Design the floor of a round mobile robot, 100 a year. It ties wheels, casters and battery to the frame. Datum: centre, front at −y; underside 70 mm above the floor.

- Casters below, each with four M5 on a 38 square: (±174, −106), (±174, 110), (0, ±203).
- Wheel units turn in x ±108 to ±198, y ±78. Their 22 wide arms, at x ±121, run forward under the floor, with 22 mm springs above them at y −77. The floor's edge at y −101 must stop the rising arm.
- Pivot blocks below: M5 on a 20 square at (±92.1, −155).
- Posts above, M5: (±208, ±88), (±60, −130), (±105, 154).
- The battery and its tray, together 184 × 200 at (0, 45), enter from below, with a 40 × 21 lug behind. M5 for the tray at (±101, −25) and (±101, 115), and for a strap over the battery at (±101, 45).
- A rail of 490 inside diameter is welded round the front.
- Hand access at (0, −120).

One caster may carry 400 N. The robot is near tipping, so weight down here helps.

Because weight is welcome here, I take S235 plate, 8 mm thick and 490 across, which also welds to the rail. It comes to about 7 kg. With 400 N on the front caster, 73 mm ahead of the nearest posts, some 150 mm of plate width bends. The hand opening takes 88 of it and two post holes 11, so 51 mm sees 400 × 73 / (51 × 8² / 6) = 54 MPa, under a quarter of S235's yield.

The outline and all windows are cut by laser. Casters, tray and strap are screwed into 30 tapped M5 holes, ten turns deep, so no nuts are needed. Posts and pivot blocks have threads of their own, and get 16 clearance holes of 5.5.

The battery's window is 190 × 204, with a bay for the lug. Each wheel's window runs on forward, 28 wide, round the spring, and ends at y −101.1 as the arm's stop. An 88 × 96 opening lets a hand in. The underside's edges are chamfered 0.3, since fingers meet them when the robot is lifted. The hand opening's upper edge gets the same 0.3 chamfer, since left sharp it could cut a hand that is drawn back. Powder coating follows the welding, with the tapped holes plugged.

The part in CadQuery (millimetres):

```python
"""Chassis plate. Its underside is z = 0 here, 70 above the floor."""

import math
import cadquery as cq

CLEAR = {2: 2.4, 2.5: 2.9, 3: 3.4, 4: 4.5, 5: 5.5, 6: 6.6, 8: 9}
EDGE_BREAK = 0.3  # on the underside's edges and the hand opening's upper edge
CHASSIS_Z = 70
CHASSIS_T = 8
CHASSIS_D = 490
HAND_HOLE = ((0, -120), (88, 96))  # the hand opening's centre and size
FRAME_POSTS = [(s * x, y) for x, y in ((208, -88), (208, 88), (60, -130), (105, 154)) for s in (-1, 1)]
WHEEL_WINDOW = (108, 198, 78)
ARM_X, ARM_T, PIVOT, DROOP, BUMP = 110, 22, (-155, 45), 6, 3.5
BLOCK, BLOCK_PITCH, BUSH = 30, 20, (10, 14, 2.8)
CASTER_ROWS = (-106, 110)  # they swivel clear of a hanging tyre, which swings to the rear
CASTERS = [(s * 174, y) for s in (-1, 1) for y in CASTER_ROWS] + [(0, -203), (0, 203)]  # four supporting and two auxiliary, all on the floor
CASTER_HOLES = 38
BATTERY = (178, 200, 110)
BATTERY_Y = 45
TRAY_T = 2
TRAY_FLANGE = 108
BATTERY_LUG = (40, 21, 25)


def polar(r, degrees):
    return r * math.cos(math.radians(degrees)), r * math.sin(math.radians(degrees))


def tan(degrees):
    return math.tan(math.radians(degrees))


def opening(at, width, length, r):
    """A cutter for a rectangular opening with rounded corners."""
    return (
        cq.Workplane("XY")
        .center(*at)
        .rect(width, length)
        .extrude(CHASSIS_T)
        .edges("|Z")
        .fillet(r)
    )


def spread(at, dx, dy):
    return [(at[0] + s * dx / 2, at[1] + t * dy / 2) for s in (-1, 1) for t in (-1, 1)]


BLOCK_X = ARM_X - BUSH[2] - 0.1 - BLOCK / 2
BLOCK_SCREWS = [p for s in (-1, 1) for p in spread((s * BLOCK_X, PIVOT[0]), BLOCK_PITCH, BLOCK_PITCH)]
CASTER_SCREWS = [p for at in CASTERS for p in spread(at, CASTER_HOLES, CASTER_HOLES)]
TRAY_SCREWS = spread((0, BATTERY_Y), 2 * TRAY_FLANGE - 14, 140)
STRAP_SCREWS = [(s * (TRAY_FLANGE - 7), BATTERY_Y) for s in (-1, 1)]
TRAY_HALF = BATTERY[0] / 2 + 1 + TRAY_T

ARM_NOSE = 35
NOSE_R = 2
ARM_BACK = round(PIVOT[1] + NOSE_R + (CHASSIS_Z - NOSE_R - PIVOT[1]) / polar(1, DROOP)[0] - (ARM_NOSE - NOSE_R) * tan(DROOP), 2)
BUMP_EDGE = round(PIVOT[0] + (CHASSIS_Z - PIVOT[1] - (ARM_BACK - PIVOT[1]) / polar(1, BUMP)[0]) / tan(BUMP), 1)

# Each wheel's window runs on ahead for the spring, and there its edge stops the rising arm.
(inner, outer, half), slot = WHEEL_WINDOW, ARM_X + ARM_T + 4
window = (
    cq.Workplane("XY")
    .polyline([(inner, BUMP_EDGE), (slot, BUMP_EDGE), (slot, -half), (outer, -half), (outer, half), (inner, half)])
    .close()
    .extrude(CHASSIS_T)
    .edges("|Z").edges("not <Y").fillet(2)
    .edges("|Z").edges("<Y").fillet(1.5)
)

chassis = (
    cq.Workplane("XY")
    .circle(CHASSIS_D / 2)
    .extrude(CHASSIS_T)
    .cut(opening((0, BATTERY_Y), 2 * TRAY_HALF + 6, BATTERY[1] + 4, 2))
    .cut(opening((0, BATTERY_Y + (BATTERY[1] + BATTERY_LUG[1]) / 2), BATTERY_LUG[0] + 4, BATTERY_LUG[1] + 4, 2))
    .cut(window)
    .cut(window.mirror("YZ"))
    .cut(opening(HAND_HOLE[0], *HAND_HOLE[1], 10))
)

chassis = chassis.faces("<Z").edges().chamfer(EDGE_BREAK)
(hand_x, hand_y), (hand_w, hand_l) = HAND_HOLE
hand_edge = cq.selectors.BoxSelector(
    (hand_x - hand_w / 2 - 1, hand_y - hand_l / 2 - 1, CHASSIS_T - 1),
    (hand_x + hand_w / 2 + 1, hand_y + hand_l / 2 + 1, CHASSIS_T + 1),
)
chassis = chassis.faces(">Z").edges(hand_edge).chamfer(EDGE_BREAK)  # a hand is drawn back over it

result = (
    chassis
    .faces(">Z").workplane(origin=(0, 0, CHASSIS_T))
    .pushPoints(CASTER_SCREWS + TRAY_SCREWS + STRAP_SCREWS)
    .hole(5)
    .faces(">Z").workplane(origin=(0, 0, CHASSIS_T))
    .pushPoints(FRAME_POSTS + BLOCK_SCREWS)
    .hole(CLEAR[5])
)
```
